- Hangs a sliding door leaf, about 29 kg by estimate, on two rail carriages. There is a left and a right leaf.
- Datum: midway between the carriages, on their rear face; the leaf's back lies in the same plane.
- Carriages, 44 mm high: M5 threads at ±51 and ±87 mm, 16 mm up and down.
- Leaf: M6 threads at ±30 and ±90 mm, 43 mm down.
- Outer end: a drive arm, 8 mm thick and 50 mm high, starts 120 mm out; cylinder force 295 N along the leaf's travel, up to 158 mm behind the datum.
- Behind, a fixed frame's top edge is 61 mm down.
- A 10 mm lock pin enters at the middle, 20.4 mm down. It stands on the chamber, which rises 0.9 mm when hot.
- A 12 mm inductive sensor, 112 mm toward the seam and 4 mm up, ends 10 mm behind the datum and needs steel 2 mm away.
- The door seal pushes the leaf forward: 1.2 N/mm × (1,200 + 2 × 345)/2 = 1,134 N here.
- 60 a year.

Carriages and leaf offer their faces in one plane, so a flat plate joins them without a bend or spacer. I cut it by laser from 304, which is enough outside the wet chamber and welds to the drive arm.

The 8 mm thickness also sets the sensor's gap: 10 − 8 = 2 mm. The plate is blank where the sensor looks.

The seal bends the plate below the carriages, over a lever of 43 − 22 = 21 mm. Across the lock slot 228 mm of width remain, so the stress is 1,134 × 21/(228 × 8²/6) = 10 MPa.

The cylinder bends the plate more, at its outer end. Its force acts 158 − 4 = 154 mm behind the middle of the plate's thickness, so over the arm's height the stress is 295 × 154/(50 × 8²/6) = 85 MPa. 304 yields at about 210 MPa.

The plate is 240 mm long and 78 mm high. Its lower edge is 55 mm down and passes 6 mm above the fixed frame.

The lock slot is 12 mm wide and 18 mm high. It holds the leaf to 1 mm either way along its travel, and gives the pin 4 mm up and down for the chamber's growth and for fitting.

All holes are symmetrical about the middle, so one drawing serves both leaves.

CAD program (CadQuery, mm):

```python
"""Leaf hanger."""

import cadquery as cq

BOTH = (-1, 1)
CLEAR = {3: 3.4, 4: 4.5, 5: 5.5, 6: 6.6, 8: 9, 10: 11, 12: 13.5}  # clearance holes, ISO 273 medium
GASKET, SQUEEZE = 2, 0.4
SPLIT_Z = 2210
TUBE = (50, 50, 4)
BAR = TUBE[0]
BOWL_TOP = 2114
RIM_T = 6
LID_T = 3
LID_Z = BOWL_TOP + RIM_T + GASKET - SQUEEZE
LID_TOP = LID_Z + LID_T
TRACK_Z = SPLIT_Z - BAR / 2
CARRIAGE_US, CARRIAGE_HOLES = (57, 195), (18, 16)
HANGER_US, HANGER_ZS, HANGER_T = (6, 246), (2130, 2208), 8
HANGER_U = sum(HANGER_US) / 2
HANGER_SCREWS, HANGER_SCREW_Z = (-90, -30, 30, 90), 2142
DRIVE_PAD_T = 10
PAD_TOP = LID_TOP + DRIVE_PAD_T
LOCK_RISE = 30
LOCK_SLOT = (18, 12)


def corners(x, y):
    return [(i * x, j * y) for i in BOTH for j in BOTH]


def along(places, across=0):
    return [(a, across) for a in places]


def carriage_screws():
    return [(u - HANGER_U + a, b) for u in CARRIAGE_US for a, b in corners(*CARRIAGE_HOLES)]


def make_leaf_hanger():
    return (
        cq.Workplane("XY")
        .moveTo(0, sum(HANGER_ZS) / 2 - TRACK_Z)
        .rect(HANGER_US[1] - HANGER_US[0], HANGER_ZS[1] - HANGER_ZS[0])
        .pushPoints(carriage_screws())
        .circle(CLEAR[5] / 2)
        .pushPoints(along(HANGER_SCREWS, HANGER_SCREW_Z - TRACK_Z))
        .circle(CLEAR[6] / 2)
        .pushPoints([(0, PAD_TOP + LOCK_RISE - TRACK_Z)])
        .slot2D(*LOCK_SLOT, angle=90)
        .extrude(HANGER_T)
    )


result = make_leaf_hanger()
```
